- A hand knob that sets how stiffly a desk lamp's head swings.
- It bears on a steel washer, 10 mm across with a 5.3 mm hole. That face is the datum.
- It pulls on an M5 nut fixed in the head. The nut's thread starts 15.6 mm above the datum and is 6 mm deep, closed at the end; the screw must not touch bottom.
- A disc spring in the stack gives 325 N when tightened, which takes about 0.35 Nm of turning.
- Fingers only, no tools; it hangs under the shade in plain sight.
- Dry rooms, 20,000 a year.

Turning with 0.35 Nm asks for a fair grip. At 25 mm diameter it takes 28 N at the rim, and eight shallow flutes keep the fingers from slipping.

I mould the knob in ABS round a standard M5 x 25 hexagon screw. The hexagon carries the torque, and 2 mm of plastic closes the knob below it. The screw's head is sunk 4.5 mm, so 20.5 mm of thread stands out. That gives 4.9 mm in the nut and leaves 1 mm before its end.

A solid knob would sink as it cooled. It is hollow between a 13 mm hub and the outer wall, which is about 2 mm thick at the flutes. The hub stands 0.5 mm proud of the rim, so only the hub bears on the washer. The outside tapers by 3 degrees and ends in a rounded edge.

The part in OpenSCAD (millimetres):

```openscad
// Knob.

$fn = 96;

KNOB_D = 25;
KNOB_H = 9.5;
KNOB_HUB = 0.5;
KNOB_DOME = 5;
KNOB_FLUTES = 8;
KNOB_SINK = 4.5;
WALL = 2;

GRIP_DRAFT = 3;
GRIP_ROUND = 2;
FLUTE_R = 4;
FLUTE_AT = KNOB_D / 2 + 2.8;

low = -KNOB_HUB - KNOB_H;
eps = 0.01;

// A boss or core pin that is d across at z0 and widens toward z1.
module peg(d, z0, z1, draft = 0.5) {
    wide = d / 2 + abs(z1 - z0) * tan(draft);
    rotate_extrude()
        polygon([[0, z0], [d / 2, z0], [wide, z1], [0, z1]]);
}

module knob_screw() {
    cylinder(h = 3.5, d = 8 / cos(30), $fn = 6);
    translate([0, 0, -25])
        cylinder(h = 25 + eps, r = 2.5);
}

function polar(r, a) = r * [cos(a), sin(a)];

// Arc of n steps about c, without its end point.
function arc(c, r, from, to, n) =
    [for (i = [0 : n - 1]) c + polar(r, from + (to - from) * i / n)];

// Outline of the fluted grip, drawn in by inset.
function grip_outline(inset) =
    let (
        pitch = 360 / KNOB_FLUTES,
        round_at = KNOB_D / 2 - GRIP_ROUND,
        reach = FLUTE_R + GRIP_ROUND,
        // direction of the rounding's centre, and from there to the flute's
        a = pitch / 2 - acos((pow(round_at, 2) + pow(FLUTE_AT, 2) - pow(reach, 2))
                             / (2 * round_at * FLUTE_AT)),
        v = polar(FLUTE_AT, pitch / 2) - polar(round_at, a),
        b = atan2(v[1], v[0]),
        r = GRIP_ROUND - inset
    )
    [for (k = [0 : KNOB_FLUTES - 1])
        let (t = k * pitch)
        for (p = concat(
            arc([0, 0], KNOB_D / 2 - inset, t - a, t + a, 6),
            arc(polar(round_at, t + a), r, t + a, t + b, 10),
            arc(polar(FLUTE_AT, t + pitch / 2), FLUTE_R + inset,
                t + b + 180, t + pitch - b + 180, 16),
            arc(polar(round_at, t + pitch - a), r, t + pitch - b, t + pitch - a, 10)
        )) p];

module grip() {
    bottom = grip_outline(KNOB_H * tan(GRIP_DRAFT));
    top = grip_outline(0);
    n = len(top);
    polyhedron(
        points = concat(
            [for (p = bottom) [p[0], p[1], low]],
            [for (p = top) [p[0], p[1], -KNOB_HUB]]
        ),
        faces = concat(
            [[for (i = [0 : n - 1]) i]],
            [[for (i = [0 : n - 1]) 2 * n - 1 - i]],
            [for (i = [0 : n - 1]) [i, n + i, n + (i + 1) % n]],
            [for (i = [0 : n - 1]) [i, n + (i + 1) % n, (i + 1) % n]]
        ),
        convexity = 6
    );
}

module dome() {
    r_low = KNOB_D / 2 - 0.5;
    r_top = KNOB_D / 2 + 0.5;
    lean = atan((r_top - r_low) / -low);
    centre = [r_low + KNOB_DOME * tan(lean) - KNOB_DOME / cos(lean), low + KNOB_DOME];
    rotate_extrude()
        polygon(concat(
            [[0, 0], [0, low]],
            arc(centre, KNOB_DOME, -90, -lean, 24),
            [centre + polar(KNOB_DOME, -lean), [r_top, 0]]
        ));
}

difference() {
    union() {
        difference() {
            intersection() {
                grip();
                dome();
            }
            peg(17.6, low + WALL + 0.5, 0, 3);
        }
        peg(13, 0, low + 1, 1);
    }
    translate([0, 0, -KNOB_SINK])
        rotate([180, 0, 0])
            knob_screw();
}
```
